- Ground runner of a small drone, one under each of its two legs; 200 a year.
- Datum: where the leg's axis meets the runner; y points aft.
- Leg socket: bored 12.4 mm, from y -32 to 28, glued to the runner.
- Rubber end caps: 11.7 mm bore, gripping 30 mm of each end. The front cap is centred at y -224 and the rear one at y 72.
- Hard landing: 75 N upward at the front cap.
- Wet grass, grit and salted roads.

The socket and the caps both ask for a 12 mm round, so the open choices are wall and material. The front cap is 192 mm ahead of the socket, and 75 N there bends the runner with 14.4 N m. A 12 x 1 mm tube has a section modulus of 88 mm³, so it sees about 164 N/mm². 6061-T6 yields at around 240 N/mm² or more, so it springs back.

Stock tube, sawn to 324 mm, is all it takes. There are no holes: the glue holds the socket and the caps grip by their own stretch, so nothing weakens the tube where the bending is greatest. The 0.2 mm gap round it in the socket is right for a glue film. Anodising protects it from salt and wet.

The part in FreeCAD (millimetres):

```python
"""Skid. z = 0 is its front end, at y -238 from the brief's datum, and z points aft.
SKID_Y gives both ends from the aircraft's own origin, which lies 82 ahead of that datum."""

import FreeCAD as App
import Part
from FreeCAD import Vector

SKID_D = 12
TUBE_WALL = 1
SKID_Y = (-156, 168)


def tube(d, span, wall=TUBE_WALL):
    base = Vector(0, 0, span[0])
    length = span[1] - span[0]
    outside = Part.makeCylinder(d / 2, length, base)
    inside = Part.makeCylinder(d / 2 - wall, length, base)
    return outside.cut(inside)


skid = tube(SKID_D, (0, SKID_Y[1] - SKID_Y[0]))

result = skid
Part.show(result)
```
